Two of these, one at each end, keep the twelve wound teeth of a servo motor's stator in line and hold their plastic end insulators down until resin is poured round everything; 20,000 a year. Every 30°, each tooth has a 1.2 mm hole at 22.7 mm radius, and over it lies an insulator's ear 0.8 mm thick, with a fork 1.3 mm wide. The insulators' flanges reach 22.1 mm from the axis, the housing's bore is 47.4 mm at the tighter end, and at one end a circuit board lies 6.5 mm above the iron; the loads are those of handling, and it later runs near 130 °C.

Twelve pegs on a thin ring are cheap to mould and slow to make any other way. The plastic also insulates, and PBT-GF30 stands the heat.

The radial room is narrow. The ring runs from 44.3 to 47 mm diameter: it just clears the insulators' flanges inside, and leaves 0.2 mm to the housing outside. It is 1.8 mm thick and ends 2.6 mm above the iron, well under the board.

Each peg is 1.05 mm thick and 3 mm long. After passing the 0.8 mm ear it reaches 2.2 mm into the tooth. The holes are 0.15 mm larger than the pegs, so all twelve enter together although the teeth are never spaced perfectly. But with that play alone nothing would hold the ring on: it could drop off when the stator is turned over, and then it would hold no insulator down. So three pegs 120° apart have a crush rib on each side, 1.28 mm across the two, which pass the 1.3 mm fork and grip in the 1.2 mm hole by 0.06 to 0.07 mm; the ring is pressed on until it lies on the ears. The ribs end 0.5 mm short of the tip, with a slope, so that the plain tip finds the hole first and they don't catch on the iron. They stand along the ring: across it they would reach 0.64 mm from the peg's middle, and the ring's inner edge is only 0.55 mm away.

The pegs taper slightly toward their tips, to leave the mould and find their holes. The mould parts at the face that carries them.

The model, in build123d:

```python
"""Retaining ring. z = 0 is the face that lies on the insulators' ears, 0.8 above the iron; the pegs point down."""

import math
from build123d import *

DRAFT = 1
TEETH = 12
PEG_AT_R = 22.7
PEG_D = 1.05
PEG_L = 3
CAP_DRAFT = 0.6
RIB_SPAN, RIB_W, RIB_L, RIB_DRAFT = 1.28, 0.2, 2.5, 0.3  # crush ribs: they pass the ear's 1.3 fork and grip in the tooth's 1.2 hole
RING_ID, RING_OD, RING_T = 44.3, 47, 1.8
TOOTH_ANGLES = [180 / TEETH + k * 360 / TEETH for k in range(TEETH)]
UP = (Align.CENTER, Align.CENTER, Align.MIN)
DOWN = (Align.CENTER, Align.CENTER, Align.MAX)


def polar(radius, angle):
    return radius * math.cos(math.radians(angle)), radius * math.sin(math.radians(angle))


def on_circle(diameter, angles, z=0):
    return [(*polar(diameter / 2, angle), z) for angle in angles]


def lean(height, draft):
    return height * math.tan(math.radians(draft))


def retaining_ring_core():
    with BuildPart() as core:
        Cone(RING_ID / 2, RING_ID / 2 - lean(RING_T, DRAFT), RING_T, align=UP)
    return core.part


def crush_ribs():
    """A bar through a peg, proud of it on two sides; its lower ends slope into the peg."""
    with BuildPart() as ribs:
        with BuildSketch():
            Rectangle(RIB_W, RIB_SPAN)
        extrude(amount=-RIB_L, taper=RIB_DRAFT)
        chamfer(ribs.edges().group_by(Axis.Z)[0].filter_by(Axis.X), 0.15)
    return ribs.part


with BuildPart() as ring:
    Cone(RING_OD / 2, RING_OD / 2 - lean(RING_T, DRAFT), RING_T, align=UP)
    add(retaining_ring_core(), mode=Mode.SUBTRACT)
    with Locations(*on_circle(2 * PEG_AT_R, TOOTH_ANGLES)):
        Cone(PEG_D / 2 - lean(PEG_L, CAP_DRAFT), PEG_D / 2, PEG_L, align=DOWN)
    chamfer(ring.edges().group_by(Axis.Z)[0], 0.15)
    with Locations(*[Location((*polar(PEG_AT_R, angle), 0), (0, 0, angle)) for angle in TOOTH_ANGLES[::4]]):  # three pegs hold the ring on
        add(crush_ribs())

result = ring.part
```
